Inside the hub of a robot's drive wheel, this part holds the motor, carries the wheel's outer bearing and bears the gearbox. Distances run outward from its inner mounting face. There a plate with a 109.95 mm spigot, 3 mm long, centres it, and six M5 screws on a 120 mm circle hold it. The stator, 85 x 23 mm, lies from 14 to 37 mm; its winding heads are 80.6 mm across and stand out 5.5 mm. The rotor's 32 x 9 mm bearing starts at 45 mm. The wheel's bearing has a 100 mm bore and lies from 37.2 to 50.2 mm. The gearbox seats at 61 mm, with a 49.95 mm pilot 2.5 mm long and six M5 screws on an 84 mm circle. The wheel puts 1,830 N on its bearing, the gearbox up to 200 N m on its screws when the wheel is braked. A shell of 140 mm bore turns round the flange. The hub is sealed; 400 are made yearly.

Everything here shares one axis, so this is a lathe part. I turn it from 6061, which also leads the motor's heat away. The stator's 85.05 mm seat and the rotor bearing's 32.02 mm seat are cut in one chucking, because the air gap depends on their alignment.

The wheel bearing's inner ring stands still, so it slides onto a 99.96 mm seat, with 0.2 mm of play before a 107 mm shoulder. Between stator and rotor bearing the bore is 81 mm, which clears the winding heads and still leaves 9.5 mm of wall under the wheel bearing. The bending, 1,830 N at 44 mm, is small for such a tube; the neighbours' diameters set the walls.

A 130 mm flange, 20 mm thick, takes the six mounting screws and clears the turning shell by 5 mm. The gearbox's threads are blind, 10 mm deep, and stop short of the winding space.

The part in CadQuery (millimetres):

```python
"""Motor housing. Its inner mounting face lies at z = 125, and z runs outward."""

import cadquery as cq

MOTOR_HOUSING_OUT = [(130, 125, 0.5), (130, 145, 0.5), (107, 145), (107, 162, 0.3), (99.96, 162), (99.96, 186, 1)]
MOTOR_HOUSING_IN = [(110, 125, 0.5), (110, 139), (85.05, 139, 0.5), (85.05, 162), (81, 162), (81, 170), (32.02, 170, 0.5), (32.02, 179), (26, 179), (26, 183), (50, 183), (50, 186, 0.5)]
HOUSING_PCD = 120
GEARBOX_PCD = 84
GEARBOX_Z = 186
CLEARANCE = {3: 3.4, 4: 4.5, 5: 5.5, 6: 6.6, 8: 9, 10: 11, 12: 13.5}
TAP_DRILL = {3: 2.5, 4: 3.3, 5: 4.2, 6: 5, 8: 6.8, 10: 8.5, 12: 10.2}
GEARBOX_TAP = (5, 10, 12.5)


def half_section(outside, inside):
    """Corners (radius, height) of a turned outline, with its chamfers."""
    rows = outside + inside[::-1]
    points, out = [cq.Vector(row[0] / 2, row[1]) for row in rows], []
    for k, (row, here) in enumerate(zip(rows, points)):
        beside = (points[k - 1], points[(k + 1) % len(points)])
        out += [here + (p - here).normalized() * row[2] for p in beside] if len(row) > 2 else [here]
    return [(p.x, p.y) for p in out]


size, thread, drilled = GEARBOX_TAP

housing = (
    cq.Workplane("XZ")
    .polyline(half_section(MOTOR_HOUSING_OUT, MOTOR_HOUSING_IN))
    .close()
    .revolve(360, (0, 0, 0), (0, 1, 0))
    .faces(">Z")
    .workplane(origin=(0, 0, GEARBOX_Z))
    .polarArray(HOUSING_PCD / 2, 0, 360, 6)
    .hole(CLEARANCE[5])
    .faces(">Z")
    .workplane(origin=(0, 0, GEARBOX_Z))
    .polarArray(GEARBOX_PCD / 2, 0, 360, 6)
    .cboreHole(TAP_DRILL[size], size, thread, drilled)
)

result = housing
```
